When a robot's base axis overruns, this piece under the rotating column hits the stop and has to absorb the blow, so that the iron casting doesn't. A crash at full speed brings about 2,100 J at full load and stretch, and less otherwise. The force at the stop must stay below 85 kN.

Datum is the mouth of a blind hole in the column, opening downward: 42 H7, 55 mm deep. An M6 thread comes in from the side, 14 mm above the mouth. For 44 mm below the mouth, the column leaves 72 mm of width round the hole.

The stop's lug reaches from 49 to 72 mm below the mouth. At 72 mm the fixed housing begins, and nothing may touch it.

Mechanics replace the piece from below after a crash, when it may be bent and stuck, and the casting's hole must still be good. One per arm; 400 arms a year, and spares.

I let the pin bend, and choose where. It is C45, left soft, because a hardened pin would snap. Below the seat it is 34 mm thick. The lug first pushes about 59 mm below the mouth, but once the pin bends, it bears on the lug's top edge, 49 mm below the mouth and 44 mm from the thick shank. With some 510 MPa in the yielding steel the moment is 510 × 34³ / 6 = 3.34 kN m, so the force settles at 76 kN. A pin of 36 mm would take 4.0 kN m and push with 90 kN, which is 5 kN over the limit. The pin can bend about 27° before its tip meets the side of the column's slot, and that takes 3,340 × 0.47 = 1,570 J. The worst crash brings some 500 J more, so whether the casting survives it is to be tested.

The shank is 41.9 mm. At the mouth the moment is 76 × 49 = 3.7 kN m. The shank's surface yields there, but bending it right through would take 370 × 41.9³ / 6 = 4.5 kN m, so it should stay nearly straight and pull out of the hole; that is to be tested. A groove of 39.5 mm takes the point of the M6 set screw, which holds the pin up.

The tip is 28 mm thick and ends 69 mm down, 3 mm above the housing. It has an M12 thread for a puller. All of it is turned and tapped, then blackened.

CAD program (build123d, mm):

```python
"""Stop pin, upright as fitted. z counts up from the floor; the mouth of the column's hole is at z = 522."""

import math
from collections import namedtuple
from build123d import *

X, Y, Z = Vector(1, 0, 0), Vector(0, 1, 0), Vector(0, 0, 1)
LEAD = 0.5  # lead-in on turned edges and milled seats
RING_ENTRY = (2, 30)  # lead-in of a seat into which an O-ring is pushed: long, and its angle to the axis
POINT = 140  # drill point
PITCH = {3: 0.5, 4: 0.7, 5: 0.8, 6: 1, 8: 1.25, 10: 1.5, 12: 1.75, 16: 2}
Cut = namedtuple("Cut", "name kind at points d depth above start", defaults=(0, 0))
Round = namedtuple("Round", "outside inside grooves undercuts", defaults=((), (), ()))
CENTRE = [(0, 0)]


def face(x, y, z, out, right=None):
    """The plane through a point that looks toward out."""
    return Plane((x, y, z), right or (Y if abs(out.X) > 0.9 else X), out)


def both(v):
    return -v, v


def lands(profile):
    """Its cylinders: diameter, from and to."""
    return [(d, start, end) for (d, start), (next_d, end) in zip(profile, profile[1:]) if d == next_d]


SLIDER_TOP = 473
PIN_D, PIN_TIP, PIN_SHANK, PIN_SLIP, PIN_Z, PIN_SEAT_Z = 34, 28, 42, 0.1, (453, 577), 522  # PIN_D bends at 76 kN; 36 would take 90, over the limit of 85
PIN_SCREW = (6, 10)
PIN_SCREW_Z = 536
PIN_GROOVE = 39.5
STOP_PIN = Round([(PIN_TIP, PIN_Z[0]), (PIN_TIP, SLIDER_TOP + 2), (PIN_D, SLIDER_TOP + 8), (PIN_D, PIN_SEAT_Z - 5), (PIN_SHANK - PIN_SLIP, PIN_SEAT_Z), (PIN_SHANK - PIN_SLIP, PIN_Z[1])], (),
                 [(PIN_GROOVE, *(PIN_SCREW_Z + z for z in both(PIN_SCREW[0] / 2)))])
PIN_JIG = [Cut("puller thread", "tap", face(0, 0, PIN_Z[0], -Z), CENTRE, 12, 18)]


def disc(d, start, end, at=Plane.XY, d_end=None, mode=Mode.ADD):
    """A cylinder, or a cone to d_end, along the plane's normal."""
    with Locations(at.offset(start)):
        if d_end:
            Cone(d / 2, d_end / 2, end - start, align=(Align.CENTER, Align.CENTER, Align.MIN), mode=mode)
        else:
            Cylinder(d / 2, end - start, align=(Align.CENTER, Align.CENTER, Align.MIN), mode=mode)


def spun(points):
    """The solid of revolution about z with this outline of (diameter, z)."""
    return Solid.revolve(Face(Wire.make_polygon([(d / 2, 0, z) for d, z in points])), 360, Axis.Z)


def broken(profile, sense):
    """The profile with a lead-in on each square outside corner, screw holes apart. sense: 1 along the outside, -1 along a bore."""
    points = [Vector(d / 2, z) for d, z in profile]
    points = [points[0] - X * 5 * sense, *points, points[-1] - X * 5 * sense]
    out = []
    for before, here, after in zip(points, points[1:], points[2:]):
        into, on = here - before, after - here
        if abs(into.dot(on)) < 1e-6 and into.cross(on).Z * sense > 0 and min(into.length, on.length) > 1.5 * LEAD and here.X > 3.9 - 2 * min(sense, 0):
            out += [here - into.normalized() * LEAD, here + on.normalized() * LEAD]
        else:
            out.append(here)
    return [(2 * p.X, p.Y) for p in out]


def inner_groove(piece, groove):
    return any(groove[0] - 4 < d < groove[0] and a <= groove[1] < b for d, a, b in lands(piece.inside))


def turn(piece):
    """Revolves a turned piece, and cuts its grooves and undercuts."""
    bore = broken(piece.inside, -1) if piece.inside else [(0, piece.outside[0][1]), (0, piece.outside[-1][1])]
    add(spun([*broken(piece.outside, 1), *bore[::-1]]))
    for groove in piece.grooves:
        d, start, end = groove
        other = 0 if inner_groove(piece, groove) else d + 12
        add(spun([(d, start), (other, start), (other, end), (d, end)]), mode=Mode.SUBTRACT)
    for undercut in piece.undercuts:
        disc(*undercut, mode=Mode.SUBTRACT)


def drilled_depth(c):
    return c.depth + {"tap": 3 * PITCH.get(c.d, 0), "ream": 1.5}.get(c.kind, 0)


def drill_d(c):
    if c.kind == "ream":
        return round(c.d) - 0.5 if c.d > 13 else round(c.d - 0.2, 1)
    return round(c.d - PITCH[c.d] + 0.001, 1) if c.kind == "tap" else c.d


def cutters(c):
    """The room that a machined feature leaves."""
    top, low = c.above + 0.01 * (c.kind != "groove"), -c.depth
    if c.kind in ("face", "pocket", "outline"):
        (x0, y0), (x1, y1) = c.points
        outline = Face.make_rect(x1 - x0, y1 - y0)
        outline = outline.fillet_2d(c.d / 2, outline.vertices()) if c.d else outline
        if c.kind == "outline":
            outline = Face(Face.make_rect(x1 - x0 + 2 * c.start, y1 - y0 + 2 * c.start).outer_wire(), [outline.outer_wire()])
        return [c.at.location * Pos((x0 + x1) / 2, (y0 + y1) / 2, low) * Solid.extrude(outline, Z * (top + 2 - low))]
    if c.kind == "keyseat":
        (x0, y), (x1, _) = c.points
        ends = [Solid.make_cylinder(c.d / 2, top + 2 - low, Plane((x, y, low))) for x in (x0, x1)]
        return [c.at.location * Solid.make_box(x1 - x0, c.d, top + 2 - low, Plane((x0, y - c.d / 2, low))).fuse(*ends).clean()]
    if c.kind == "boss":
        outline = [(c.d - 2 * LEAD, top), (c.d, -LEAD), (c.d, low), (c.start, low), (c.start, top)]
    elif c.kind in ("seat", "lead"):
        outline = [(0, top), (c.d + 2 * (LEAD + top), top), (c.d, -LEAD), *[(c.d, low)] * (c.kind == "seat"), (0, low)]
    elif c.kind == "entry":
        long, angle = RING_ENTRY
        outline = [(0, top), (c.d + 2 * (long + top) * math.tan(math.radians(angle)), top), (c.d, -long), (c.d, low), (0, low)]
    elif c.kind in ("drill", "tap", "ream"):
        d, deep = drill_d(c), -drilled_depth(c)
        outline = [(0, top), (c.d, top), *([(c.d, low), (d, low)] if d < c.d - 0.1 else []), (d, deep), (0, deep - d / 2 / math.tan(math.radians(POINT / 2)))]
    else:
        top += c.kind != "groove" and c.above > 0
        outline = [(0, top), (c.d, top), (c.d, low), (0, low)]
    return [c.at.location * Pos(x, y) * spun(outline) for x, y in c.points]


def machine(*lists):
    """Cuts the faces, seats and holes of these lists."""
    for cuts in lists:
        for c in cuts:
            add(cutters(c), mode=Mode.SUBTRACT, clean=False)


with BuildPart() as pin:
    turn(STOP_PIN)
    machine(PIN_JIG)

result = pin.part
```
